A stepper motor that drives a robot's table by belt has to be held upright in a 60 mm square window of a steel plate, whose top face and the motor's axis are the datum; M4 threads lie in that plate at ±35.5 mm along the belt and ±14 mm across it. The motor is 57.2 mm square, with four 5 mm holes on a 47.2 mm square and a 38.1 mm pilot 1.6 mm high, and its pulley's underside runs 14.5 mm above the datum with the middle of the belt at 23.5 mm. The table's belt clamp and the shoes that carry the table pass over the holder 15 mm above the datum. The belt pulls 100 N, the shaft may take 1.5 N m measured at the motor's face, and 300 of these holders are wanted a year.

1.5 N m at 100 N allows a lever of 15 mm, so the motor's face must lie at least 8.5 mm above the steel plate. The pulley starts at 14.5 mm. Little more than 5 mm is left for whatever holds the motor.

I make a bridge from aluminium 6061 flat bar, 84 x 60 x 14 mm, and mill a 60 mm wide channel 9 mm deep into its underside. The motor rises into the channel and seats against a 5 mm web. Its lever is then 14.5 mm, or 1.45 N m; an 8 mm web under the same pulley would give 1.75 N m. The web has a 38.2 mm bore for the pilot and four M4 threads right through. Two feet, 12 mm wide, stand before and behind the window. Their M4 screws are sunk 4.5 mm, so that no head stands up beside the belt, where the table's clamp passes 1 mm above the bridge. Seat, pilot bore and threads are cut from the motor's side in one set-up.

CAD program (CadQuery, mm):

```python
"""Motor plate. A bridge over the base plate's window, which holds the Y motor close under its pulley.
z = 0 is the bridge's top, 14 above the steel plate's top face; x runs along the belt, and the motor's axis is x = y = 0."""

import cadquery as cq

MOTOR_FACE = -5
MOTOR_RECESS = 60
MOTOR_PLATE = (84, 60, 14)
MOTOR_HOLES = 47.2
PILOT_D = 38.1
EAR_X = 35.5
EAR_Y = 14
CLEARANCE = {3: 3.4, 4: 4.5, 5: 5.5, 6: 6.6, 8: 9}
COUNTERBORE = {3: 6, 4: 8, 5: 10, 6: 11}

length, wide, high = MOTOR_PLATE

plate = (
    cq.Workplane("XY")
    .rect(length, wide)
    .extrude(-high)
    .edges("|Z")
    .fillet(4)
)

# Recess for the motor, open at both ends
recess = (
    cq.Workplane("XY", origin=(0, 0, MOTOR_FACE))
    .rect(MOTOR_RECESS, wide)
    .extrude(-(high + MOTOR_FACE))
)
plate = plate.cut(recess)

# Bore for the motor's pilot, with a lead-in of 0.5
plate = (
    plate.faces(">Z")
    .workplane(origin=(0, 0, 0))
    .hole(PILOT_D + 0.1)
    .edges(cq.selectors.RadiusNthSelector(-1))
    .edges("<Z")
    .chamfer(0.5)
)

# M4 threads for the motor, at their full diameter
plate = (
    plate.faces(">Z")
    .workplane(origin=(0, 0, 0))
    .rarray(MOTOR_HOLES, MOTOR_HOLES, 2, 2)
    .hole(4)
)

# Counterbored M4 clearance holes in the ears
plate = (
    plate.faces(">Z")
    .workplane(origin=(0, 0, 0))
    .rarray(2 * EAR_X, 2 * EAR_Y, 2, 2)
    .cboreHole(CLEARANCE[4], COUNTERBORE[4], 4.5)
)

result = plate
```
